- Floor of a benchtop shaker: it carries the sprung drive and the casing, and stands on corner feet. 800 a year.
- Datum: x from the centre line, y rearward from the chamber wall, heights from the pan's underside; mm.
- Drive, M8 from below: mounts (±134, 42), (±98, 243); catch posts (±126, 80); transport screws (±132, 108), with parking threads at (±154, 86).
- Feet, M4 threads: (±151.5, -112), (±123.5, -140), (±151.5, 225), (±123.5, 253).
- Screws of 4 to 4.2 diameter pass up at (±95, -45), (±95, -115), (0, 16), (±90, 16).
- Switch posts, 4.2 holes: (±38, -149), (±52, -149).
- Rear panel: inner face at y 280.7, M4 threads at x ±70, height 23.
- Belt and wheels need access from below, 124 wide, y 33 to 258; the cover's M4 threads are at (±76, 60), (±76, 200).
- Room: 353 wide inside the casing, and from y -157, where a finger recess bulges in at the middle of the front, to 278. The casing's rear wall is open 304 wide behind the pan. The casing is lowered 4 forward of its place, then pushed back. Ahead of y 0 a tray lies 32 above, falling 6.3° forward.
- Load: 28 kg. Cooling air enters here.

The load is modest, but the feet stand 337 mm apart lengthwise and the belt opening takes the middle out of the floor. A flat sheet would sag, so the sides are bent up into beams.

I use 3 mm S235, laser cut and bent on the brake, then zinc plated. The side flanges are 31 high. If one carried half the weight alone at mid-span, it would see 137 N x 337 / 4 = 11.6 N m, or 24 MPa. Ahead of the chamber wall their tops fall at 6.3 degrees, under the tray. The rear flange takes the panel's two screws.

The opening is 134 x 233, which leaves about 5 mm round belt and wheels. Threads are self-clinching nuts, in 5.4 holes for M4 and 10.5 for M8, because 3 mm is too thin for a good M8 thread. Fourteen slots of 30 x 5 near the sides let air in.

The model, in CadQuery:

```python
"""Base pan. z = 0 is its underside; SKIRT_Z, PAN_Z and CASE_SCREW_Z are heights above the bench."""

import math
import cadquery as cq

WIDTH = 371
DEPTH = 461
CORNER_T = 6
FRONT = -168
BACK = FRONT + DEPTH - 2 * CORNER_T
SKIRT_Z = 18
DRAFT = 0.6
LEAN = math.tan(math.radians(DRAFT))
CASE_SCREW_Z = 41
CLEAR = {3: 3.4, 4: 4.5, 5: 5.5, 6: 6.6, 8: 9}
CLINCH = {3: (4.2, 6.3, 1.5), 4: (5.4, 7.9, 2), 8: (10.5, 12.7, 5.5)}  # self-clinching nuts: hole, outside, height
TRAY_SLOPE = 6.3
TRAY_BOSSES = [(x, y) for y in (-45, -115) for x in (95, -95)]
CORNER_POSTS = [(34, 62), (62, 34)]
MAGNET_X = 45
STANDOFF_D = 4.2
PAN_T, PAN_BEND_R = 3, 3
PAN_Z, PAN_HALF, PAN_FRONT = 18, 174, -155
PAN_FLANGE_H, PAN_SIDE_Y, PAN_REAR_HALF = 31, (-145, 270), 147  # the side flanges are the beams between the feet; under the tray they fall with its ledge
PAN_VENTS, PAN_VENT_L, PAN_VENT_W, PAN_VENT_PITCH, PAN_VENT_AT = 7, 30, 5, 12, (140, 166)
PANEL_SCREWS = [(x, CASE_SCREW_Z) for x in (70, -70)]
BULKHEAD_SCREWS = [(x, 16) for x in (90, 0, -90)]
HATCH_Y = 145.5
HATCH_W = 134
HATCH_L = 233
HATCH_SCREWS = [(x, y) for y in (60, 200) for x in (76, -76)]
REED_Y = -149
REED_SPAN = 14
REED_POSTS = [(x + s * REED_SPAN / 2, REED_Y) for x in (MAGNET_X, -MAGNET_X) for s in (1, -1)]
ISOLATOR_HOLE = 8.4
ISOLATORS = [(s * x, y) for x, y in ((134, 42), (98, 243)) for s in (1, -1)]
SNUBBERS = [(s * 126, 80) for s in (1, -1)]
TRANSPORT_LOCKS, PARKING_NUTS = [(s * 132, 108) for s in (1, -1)], [(s * 154, 86) for s in (1, -1)]
SIDES = (1, -1)  # right, left


def lean(z):
    """How far the casing's walls have drawn in at a height above the bench."""
    return (z - SKIRT_Z) * LEAN


FRONT_CORNERS = [(s * (WIDTH / 2 - x), FRONT - CORNER_T + y) for s in SIDES for x, y in CORNER_POSTS]
REAR_CORNERS = [(s * (WIDTH / 2 - x), BACK + CORNER_T - y) for s in SIDES for x, y in CORNER_POSTS]
CORNER_SCREWS = FRONT_CORNERS + REAR_CORNERS
PAN_BACK = BACK - lean(PAN_Z + PAN_FLANGE_H)
PAN_VENT_PLACES = [(s * PAN_VENT_AT[0], PAN_VENT_AT[1] + (k - PAN_VENTS // 2) * PAN_VENT_PITCH) for s in SIDES for k in range(PAN_VENTS)]
PAN_CLEAR_HOLES = [(at, ISOLATOR_HOLE) for at in ISOLATORS + SNUBBERS] + [(at, CLEAR[8]) for at in TRANSPORT_LOCKS] + [(at, CLEAR[4]) for at in TRAY_BOSSES + BULKHEAD_SCREWS]
PAN_PRESS_HOLES = [(at, CLINCH[4][0]) for at in CORNER_SCREWS + HATCH_SCREWS] + [(at, CLINCH[8][0]) for at in PARKING_NUTS] + [(at, STANDOFF_D) for at in REED_POSTS]
PAN_BEND_OUT = PAN_BEND_R + PAN_T


def flange(height, length, thickness, radius):
    """A bend and the leg above it. The flat ends at the origin, the leg's inner face lies at x = radius, and it runs along y."""
    out = radius + thickness
    c = math.sqrt(0.5)
    return (
        cq.Workplane("XZ")
        .moveTo(0, 0)
        .threePointArc((out * c, out - out * c), (out, out))
        .lineTo(out, height)
        .lineTo(radius, height)
        .lineTo(radius, out)
        .threePointArc((radius * c, out - radius * c), (0, thickness))
        .close()
        .extrude(length / 2, both=True)
    )


def pan_floor():
    """Beside the rear flange it ends short, so that the casing can be lowered forward of its place and pushed back."""
    rear = cq.Workplane("XY").box(2 * PAN_REAR_HALF, PAN_BACK - PAN_BEND_OUT, PAN_T, centered=(True, False, False))
    hatch = (
        cq.Workplane("XY")
        .box(HATCH_W, HATCH_L, PAN_T, centered=(True, True, False))
        .edges("|Z")
        .fillet(10)
        .translate((0, HATCH_Y, 0))
    )
    floor = (
        cq.Workplane("XY")
        .box(2 * (PAN_HALF - PAN_BEND_OUT), PAN_SIDE_Y[1] - PAN_FRONT, PAN_T, centered=(True, False, False))
        .translate((0, PAN_FRONT, 0))
        .edges("|Z and <Y")
        .fillet(8)
        .union(rear)
        .cut(hatch)
        .pushPoints(PAN_VENT_PLACES)
        .slot2D(PAN_VENT_L, PAN_VENT_W)
        .cutBlind(PAN_T)
    )
    for at, d in PAN_CLEAR_HOLES + PAN_PRESS_HOLES:
        floor = floor.pushPoints([at]).circle(d / 2)
    return floor.cutBlind(PAN_T)


pan = pan_floor()
for side in SIDES:
    pan = pan.union(
        flange(PAN_FLANGE_H, PAN_SIDE_Y[1] - PAN_SIDE_Y[0], PAN_T, PAN_BEND_R)
        .rotate((0, 0, 0), (0, 0, 1), 90 - side * 90)
        .translate((side * (PAN_HALF - PAN_BEND_OUT), sum(PAN_SIDE_Y) / 2, 0))
    )

tray_ledge = (
    cq.Workplane("YZ")
    .polyline([
        (0, PAN_FLANGE_H),
        (PAN_FRONT, PAN_FLANGE_H),
        (PAN_FRONT, PAN_FLANGE_H + PAN_FRONT * math.tan(math.radians(TRAY_SLOPE))),
    ])
    .close()
    .extrude(WIDTH / 2, both=True)
)
pan = pan.cut(tray_ledge)

pan = pan.union(
    flange(PAN_FLANGE_H, 2 * PAN_REAR_HALF, PAN_T, PAN_BEND_R)
    .rotate((0, 0, 0), (0, 0, 1), 90)
    .translate((0, PAN_BACK - PAN_BEND_OUT, 0))
)

panel_holes = (
    cq.Workplane("XZ", origin=(0, PAN_BACK, 0))
    .pushPoints([(x, z - PAN_Z) for x, z in PANEL_SCREWS])
    .circle(CLINCH[4][0] / 2)
    .extrude(PAN_T)
)

result = pan.cut(panel_holes)
```
